This piece turns a chemical line through 90° between a valve port and a flared tube. Distances run from where the two axes cross.

- Port: female 3/8-18 NPT; about 7.5 mm of the pipe end enters it.
- Tube: 9.525 mm outside, 6.35 mm bore, flared hot on a mandrel, pushed cold over this piece and sealed near its bore.
- Nut: 5/8-20 UN, 25.2 mm across, and it must clear the port's face. When tight, its full thread spans 18.9 to 30.6 mm. Its seat, 60° to the axis, starts 39.2 mm out at 9.9 mm across. Its flare chamber is 14.35 mm wide.
- Nut torque 0.9 N·m, thrust up to 520 N; 20 N sideways at 43.6 mm.
- A 13 mm open spanner must hold it about either axis.
- Strong acids, caustic and ultrapure water; 10 bar at 20 °C, 3 bar at 150 °C; no metal ions, no pockets.
- 30,000 a year.

Hot acids, caustic and the ban on metal ions point to PFA, and 30,000 a year to injection moulding, parted in the plane of both legs with a core along each.

The chamber leaves 14.35 − 3.18 = 11.2 mm for a nose inside the flare, so I make it 10.8 mm, growing to 11.0 mm with draft. Its tip carries a 60° cone to match the seat. The nose's 57 mm² takes 520 N at 9 MPa. Behind it comes the nut thread, 15.675 mm across for 0.2 mm of play, then a plain band for the gate.

The necks are 12 mm across: 20 N at 43.6 mm bends the pipe neck at a nominal 5.6 MPa, against a yield of about 14. L-shaped pads on both sides of the corner, 12.8 mm apart, take the spanner about either axis.

The pipe leg is 28.5 mm, which holds the nut 8 mm off the port's face. The bore stays at 6.35 mm through the corner and widens to 10 mm at the port, to even out the wall under the taper thread.

CAD program (CadQuery, mm):

```python
"""Elbow body. The flare leg points to -x, the pipe leg to -y."""

from math import atan, cos, degrees, radians, tan
import cadquery as cq

INCH = 25.4
DRAFT_ANGLE = 0.5
DRAFT = tan(radians(DRAFT_ANGLE))
BLEND_R = 0.5
EDGE_R = 0.3
NECK_D = 12  # the outside of the corner is a ball of this size
BORE_D = 1 / 4 * INCH  # the tube's bore, and the passage at its narrowest
BORE_DRAFT = tan(radians(0.25))  # on the polished flare pin, so that the tip's bore stays near the tube's
PAD_FLATS = 12.8  # the two pads take a 13 mm spanner, with room for the moulding's scatter
PAD_W = 6.5
PAD_REACH = 4.5  # to the centres of the round ends
PAD_DRAFT = 3
PAD_INSIDE_R = 1
CROOK_R = 1
PIPE_LEG = 28.5
NPT_D = 0.675 * INCH
NPT_E0 = 0.612 * INCH  # pitch diameter at the end face
NPT_PITCH = INCH / 18
NPT_TAPER = 1 / 16
NPT_FLAT = 0.1 * NPT_PITCH  # at crest and root
NPT_FLANK = tan(radians(30))
NPT_DEPTH = (NPT_PITCH / 2 - NPT_FLAT) / NPT_FLANK
NPT_TURNS = 11  # with those that the two chamfers take away
NPT_L = NPT_TURNS * NPT_PITCH
NPT_LEAD_IN = 2.4
NPT_RUN_OUT = 2
NECK_BLEND_R = 2  # from the threaded end into the neck, outside and inside
PORT_D = 10
PORT_RIM_R = 1
PORT_L = 11.5  # cores the whole thread out to an even wall
PORT_CONE_L = 3  # narrows to the bore
FLARE_LEG = 38
TIP_D = 7.7
CONE_ANGLE = 60  # of sealing cone and seat, to the axis: blunt, so that the thrust runs along the nose's wall
CONE = tan(radians(CONE_ANGLE))
NOSE_D = 10.8  # carries the nut's thrust; the flaring mandrel has the nose's shape
NOSE_L = 11.5
NOSE_ROOT = FLARE_LEG - NOSE_L
UN_D = 5 / 8 * INCH
UN_PLAY = 0.2  # comes off the body's thread, on its diameter
BODY_UN_D = UN_D - UN_PLAY
UN_L = 9.8
UN_CHAMFER = 0.8
LAND_L = 3.2  # plain band behind the thread, which takes the gate


def fillet_corners(sketch, r, *points):
    """The sketch with its vertices at these points rounded."""
    for point in points:
        sketch = sketch.vertices(cq.selectors.NearestToPointSelector(point)).fillet(r).reset()
    return sketch


def quarter_ball(d):
    """What joins two legs of diameter d round the outside of the corner."""
    return (
        cq.Workplane("XZ")
        .moveTo(0, -d / 2)
        .threePointArc((d / 2, 0), (0, d / 2))
        .close()
        .revolve(90, (0, 0, 0), (0, 1, 0))
    )


def passage():
    """The wetted room: two drafted bores that meet in a round corner, with no dead end."""
    bore, port = BORE_D / 2, PORT_D / 2
    throat = PIPE_LEG - PORT_L - PORT_CONE_L
    wide, narrow = (port - PORT_L * DRAFT, PORT_L - PIPE_LEG), (bore + throat * DRAFT, -throat)
    flare_bore = (
        cq.Workplane("XY")
        .polyline([(0, 0), (0, bore), (-FLARE_LEG, bore + FLARE_LEG * BORE_DRAFT), (-FLARE_LEG, 0)])
        .close()
        .revolve(360, (0, 0, 0), (1, 0, 0))
    )
    half = cq.Sketch().polygon(
        [(0, 0), (0, -PIPE_LEG), (port, -PIPE_LEG), wide, narrow, (bore, 0), (0, 0)]
    )
    half = fillet_corners(half, NECK_BLEND_R, wide, narrow)
    pipe_bore = cq.Workplane("XY").placeSketch(half).revolve(360, (0, 0, 0), (0, 1, 0))
    return quarter_ball(BORE_D).union(flare_bore).union(pipe_bore)


def pipe_groove():
    """The right-hand NPT groove, which runs out through the chamfers at both ends."""
    cone = atan(NPT_TAPER / 2)
    root, high = (NPT_E0 - NPT_DEPTH) / 2, NPT_DEPTH + NPT_FLAT / 2
    narrow, wide = NPT_FLAT / 2, NPT_FLAT / 2 + high * NPT_FLANK
    slant = NPT_PITCH / cos(cone)  # one turn's rise, along the cone
    turns = []
    for z in (turn * NPT_PITCH for turn in range(NPT_TURNS)):
        helix = cq.Wire.makeHelix(
            slant, slant, root + z * tan(cone), cq.Vector(0, 0, z), cq.Vector(0, 0, 1), degrees(cone)
        )
        turns.extend(helix.Edges())
    groove = (
        cq.Workplane("XZ")
        .polyline([(root, -narrow), (root + high, -wide), (root + high, wide), (root, narrow)])
        .close()
        .sweep(cq.Wire.assembleEdges(turns), isFrenet=True)
    )
    end = cq.Plane(origin=(0, -PIPE_LEG, 0), xDir=(0, 0, -1), normal=(0, 1, 0))
    return cq.Workplane(obj=groove.val().moved(end.location))


neck, un, nose, tip = NECK_D / 2, BODY_UN_D / 2, NOSE_D / 2, TIP_D / 2
pipe, crest = NPT_D / 2, (NPT_E0 + NPT_DEPTH) / 2

# Flare leg: neck, plain band and nut thread, step, nose and sealing cone
back = UN_L + LAND_L - NOSE_ROOT
foot, step = (back + UN_CHAMFER, neck), (-NOSE_ROOT, nose + NOSE_L * DRAFT)
brow = ((nose - tip) / CONE - FLARE_LEG, nose)
leg = cq.Sketch().polygon([
    (0, 0), (0, neck), foot, (back + UN_CHAMFER, un - UN_CHAMFER), (back, un),
    (UN_CHAMFER - NOSE_ROOT, un), (-NOSE_ROOT, un - UN_CHAMFER), step, brow,
    (-FLARE_LEG, tip), (-FLARE_LEG, 0), (0, 0),
])
leg = fillet_corners(leg, BLEND_R, foot, step, brow)
flare_leg = cq.Workplane("XY").placeSketch(leg).revolve(360, (0, 0, 0), (1, 0, 0))

# Pipe leg: the crests rise 1 in 16 to the pipe's diameter
back, taper_l = NPT_L - NPT_RUN_OUT - PIPE_LEG, 2 * (pipe - crest) / NPT_TAPER
rim, foot = (crest - NPT_LEAD_IN, -PIPE_LEG), (neck, back + pipe - neck)
leg = cq.Sketch().polygon([
    (0, 0), (0, -PIPE_LEG), rim, (crest + NPT_LEAD_IN * NPT_TAPER / 2, NPT_LEAD_IN - PIPE_LEG),
    (pipe, taper_l - PIPE_LEG), (pipe, back), foot, (neck, 0), (0, 0),
])
leg = fillet_corners(leg, PORT_RIM_R, rim)
leg = fillet_corners(leg, NECK_BLEND_R, foot)
pipe_leg = cq.Workplane("XY").placeSketch(leg).revolve(360, (0, 0, 0), (0, 1, 0))

body = quarter_ball(NECK_D).union(flare_leg).union(pipe_leg).cut(pipe_groove())

# L-shaped pads, above and below
side = PAD_W / 2
inside = side + PAD_INSIDE_R
pads = (
    cq.Workplane("XY")
    .moveTo(-PAD_REACH, side)
    .threePointArc((-PAD_REACH - side, 0), (-PAD_REACH, -side))
    .lineTo(-inside, -side)
    .tangentArcPoint((-side, -inside), relative=False)
    .lineTo(-side, -PAD_REACH)
    .threePointArc((0, -PAD_REACH - side), (side, -PAD_REACH))
    .lineTo(side, 0)
    .tangentArcPoint((0, side), relative=False)
    .close()
    .extrude(PAD_FLATS / 2, both=True, taper=PAD_DRAFT)
)
body = body.union(pads)
body = body.faces("|Z").edges().fillet(EDGE_R)

# Blend in the crook between the legs
crook = cq.Vertex.makeVertex(-neck, -neck, 0)
body = body.edges().filter(lambda e: e.distance(crook) < EDGE_R).fillet(CROOK_R)

result = body.cut(passage())
```
